This is the lower body of a small six-wheel rover, 2,000 a year, used on dry ground with the underside at least 20 mm clear. Measured from the ground, the centre line and the middle axle, it holds four gearmotors with shafts at x ±86.2, z 40 (6 mm shaft, 12 mm boss 6 mm long, 21 mm from mounting face to tip; 37 mm gearbox centred 7 mm above the shaft, M3 threads on a 31 mm circle; 52 mm long behind the face) and two M5 stub axles at x 0, z 40. Tyres begin at y ±66. A battery board sits on M3 points at x ±43, y ±26, z 33. The cover's flat underside lies at z 81.7 and rests on this part; its ends carry M3 threads at x ±110.5, y ±45, z 41.5, on faces sloping 45 degrees. One wheel may carry 34 N, centred at y 87.5.

At 2,000 a year I fold it from one 2 mm blank of 5052: floor, two walls and two ramps at 45 degrees. Outside it is 120 mm wide, which leaves 6 mm to the tyres. The floor lies at z 25.

Fitting the motors shapes the walls. Inside there is 116 mm, so once one motor is in, 64 mm remains for its partner, which is 73 mm long with its shaft. I therefore cut a 6.3 mm slit from each shaft hole to the top edge. The shaft drops down it, and the motor needs only 58 mm to clear its boss.

Four countersunk screws hold each gearbox. The two lowest threads stay unused, since their countersinks would end about 1 mm from the bend.

Pressed-in M5 nuts take the stub axles, because 2 mm of sheet is too little thread for a wheel load. The ramps have open slots for the cover's screws, which give along the slope where bend errors add up.

The part in FreeCAD (millimetres):

```python
"""Tub. It is built with the floor's underside on z = 0, which lies 25 mm above the ground; the heights below are from the ground."""

import math

import FreeCAD as App
import Part
from FreeCAD import Vector

SHEET, BEND_R = 2, 2
M3_SINK = 6.75
CLINCH_HOLE = {3: 4.2, 4: 5.4, 5: 6.4}


def setback(angle):
    """From the sharp outer corner of a bend to where its radius begins."""
    return (BEND_R + SHEET) * math.tan(math.radians(angle / 2))


AXLE_X = 86.2
AXLE_Z = 40
FLOOR_Z, COVER_Z, BODY_Y = 25, 83.7, 60
UNDER_Z = COVER_Z - SHEET
SLOPE, SLOPE_X, NOSE_X = 45, 93.8, 121.6
TIP_X = NOSE_X + (BEND_R + SHEET) * (math.sqrt(2) - 1)
TIP_Z = COVER_Z - (TIP_X - SLOPE_X)
END_SCREW_Y, END_SCREW_DOWN = 45, 18
KEEL_X = TIP_X + SHEET * math.sqrt(2) - (TIP_Z - FLOOR_Z)
WALL_END = [(108, 29), (119.5, 41.5), (119.5, 54.8), (92.6, UNDER_Z)]  # x, z
SHAFT_SLIT = 6.3  # a motor's shaft drops in here; the gearbox and a rubber strip above it then shut the wall
BATTERY_SCREWS = [(x, y) for x in (-43, 43) for y in (-26, 26)]
SHAFT_OFFSET = 7
BOSS_D = 12
GEARBOX_HOLES = [(15.5 * math.cos(math.radians(a)), SHAFT_OFFSET + 15.5 * math.sin(math.radians(a))) for a in range(0, 360, 60)]
MOTOR_HOLES, MOTOR_HOLE = GEARBOX_HOLES[:4], 4  # the other two lie too near the tub's bend


def either(points):
    """A half outline, closed by its mirror image in the second axis."""
    return [*points, *[(-a, b) for a, b in reversed(points) if a]]


def outline(points):
    """A closed outline as a face."""
    return Part.Face(Part.makePolygon([Vector(a, b, 0) for a, b in [*points, points[0]]]))


def slot(x, y, length, width):
    """An upright slot as a face, its length taken between the centres of its ends."""
    r, low, high = width / 2, y - length / 2, y + length / 2
    a, b = Vector(x + r, low, 0), Vector(x + r, high, 0)
    c, d = Vector(x - r, high, 0), Vector(x - r, low, 0)
    return Part.Face(Part.Wire([
        Part.LineSegment(a, b).toShape(),
        Part.Arc(b, Vector(x, high + r, 0), c).toShape(),
        Part.LineSegment(c, d).toShape(),
        Part.Arc(d, Vector(x, low - r, 0), a).toShape(),
    ]))


def fold(middle, heading, span, angle):
    """Makes a bend up from the edge of the floor, and gives it with the placement of the flange beyond it: x along the bend, y outward."""
    edge = App.Placement(Vector(*middle), App.Rotation(Vector(0, 0, 1), heading - 90))
    pivot = SHEET + BEND_R
    a, b = span
    section = Part.Face(Part.makePolygon([Vector(a, 0, 0), Vector(a, 0, SHEET), Vector(b, 0, SHEET), Vector(b, 0, 0), Vector(a, 0, 0)]))
    bend = section.revolve(Vector(0, 0, pivot), Vector(1, 0, 0), angle)
    hinge = App.Placement(Vector(0, 0, pivot), App.Rotation(Vector(1, 0, 0), angle))
    flange = edge * hinge * App.Placement(Vector(0, 0, -pivot), App.Rotation())
    return bend.transformed(edge.toMatrix()), flange


floor_x, floor_y, foot = KEEL_X - setback(SLOPE), BODY_Y - setback(90), FLOOR_Z + setback(90)
ramp = (TIP_X - KEEL_X + SHEET / math.sqrt(2)) * math.sqrt(2) - setback(SLOPE)

tub = Part.makeBox(2 * floor_x, 2 * floor_y, SHEET, Vector(-floor_x, -floor_y, 0))
for x, y in BATTERY_SCREWS:
    tub = tub.cut(Part.makeCylinder(CLINCH_HOLE[3] / 2, SHEET, Vector(x, y, 0)))

# Both walls are alike, drawn with their outer face on z = 0
axle_y = AXLE_Z - foot
wall_sheet = outline(either([(x, z - foot) for x, z in WALL_END])).extrude(Vector(0, 0, SHEET))
wall_sheet = wall_sheet.cut(Part.makeCylinder(CLINCH_HOLE[5] / 2, SHEET, Vector(0, axle_y, 0)))
for way in (-1, 1):
    wall_sheet = wall_sheet.cut(Part.makeCylinder(BOSS_D / 2 + 0.15, SHEET, Vector(way * AXLE_X, axle_y, 0)))
    wall_sheet = wall_sheet.cut(Part.makeBox(SHAFT_SLIT, COVER_Z, SHEET, Vector(way * AXLE_X - SHAFT_SLIT / 2, axle_y, 0)))
    for x, y in MOTOR_HOLES:
        place = Vector(way * AXLE_X + x, axle_y + y, 0)
        wall_sheet = wall_sheet.cut(Part.makeCylinder(MOTOR_HOLE / 2, SHEET, place))
        wall_sheet = wall_sheet.cut(Part.makeCone(M3_SINK / 2, 0, M3_SINK / 2, place))

# So are both ends
end_sheet = Part.makeBox(2 * floor_y - 4, ramp - END_SCREW_DOWN + 5.5, SHEET, Vector(-floor_y + 2, 0, 0))
for y in (-END_SCREW_Y, END_SCREW_Y):
    end_sheet = end_sheet.cut(slot(y, ramp - END_SCREW_DOWN + 4, 9, 3.6).extrude(Vector(0, 0, SHEET)))

parts = []
for way, heading in ((1, 90), (-1, -90)):
    bend, wall = fold((0, way * floor_y, 0), heading, (-floor_x + 2, floor_x - 2), 90)
    parts += [bend, wall_sheet.transformed(wall.toMatrix())]
for way, heading in ((1, 0), (-1, 180)):
    bend, end = fold((way * floor_x, 0, 0), heading, (-floor_y + 2, floor_y - 2), SLOPE)
    parts += [bend, end_sheet.transformed(end.toMatrix())]

result = tub.multiFuse(parts).removeSplitter()
Part.show(result)
```
